Each outer wing panel of a drone slides onto the centre section and is held there by one M4 screw. The stud is what that screw catches. Take the joint face as the datum. On the panel's side is a 6 mm plywood rib with an 8.2 mm hole, and 6 mm of free depth behind it. On the centre section's side come a 6 mm rib with an 8.5 mm hole and then a metal block with an 8.2 mm bore, which ends 25 mm from the joint. The screw comes down into the bore 15.5 mm from the joint. If the canopy opens while the aircraft is banked, a panel of about 1.3 kg pulls outward at 5 g, with 65 N. Crews fit and remove panels outdoors every working day. The need is 100 a year.

Strength hardly matters here: 65 N on a 6 mm neck is 65 / 28 = 2.3 MPa. What counts is a sure catch and no rust, so the stud is turned from stainless steel 303 in one set-up.

The 8 mm shank fits the rib's hole and the block's bore with 0.2 mm of play. A neck 6 mm in diameter and 5 mm long is centred 15.5 mm from the joint. The screw's tip enters it with 0.5 mm to spare at each end, and the 1 mm step stops the panel from leaving even if the screw has worked a little loose.

A head 12 mm across and 2 mm thick lies behind the panel's rib, so the pull presses on wood and not only on glue. The inner end stops 24 mm from the joint, just inside the block, and has a 1 mm chamfer to find the bore.

CAD program (build123d, mm):

```python
"""Lock stud. From the face of the root rib inboard along z; the lock screw bears on its neck."""

from build123d import *

STOUT = 6
CENTRE_HALF = 500
LOCK_BLOCK = (19.05, 44, 22.225)
STUD, STUD_NECK, STUD_LENGTH, STUD_HEAD = 8, (6, 5), 24, (12, 2)
LOCK_X = CENTRE_HALF - STOUT - LOCK_BLOCK[0] / 2


def turned(profile):
    """A solid of revolution about z from (radius, z) corners."""
    with BuildPart() as part:
        with BuildSketch(Plane.XZ):
            Polygon(*profile, align=None)
        revolve(axis=Axis.Z)
    return part.part


neck = CENTRE_HALF - LOCK_X
first, last = neck - STUD_NECK[1] / 2, neck + STUD_NECK[1] / 2
with BuildPart() as stud:
    add(turned([(0, -STOUT - STUD_HEAD[1]), (STUD_HEAD[0] / 2, -STOUT - STUD_HEAD[1]), (STUD_HEAD[0] / 2, -STOUT), (STUD / 2, -STOUT), (STUD / 2, first),
                (STUD_NECK[0] / 2, first), (STUD_NECK[0] / 2, last), (STUD / 2, last), (STUD / 2, STUD_LENGTH - 1), (STUD / 2 - 1, STUD_LENGTH), (0, STUD_LENGTH)]))

result = stud.part
```
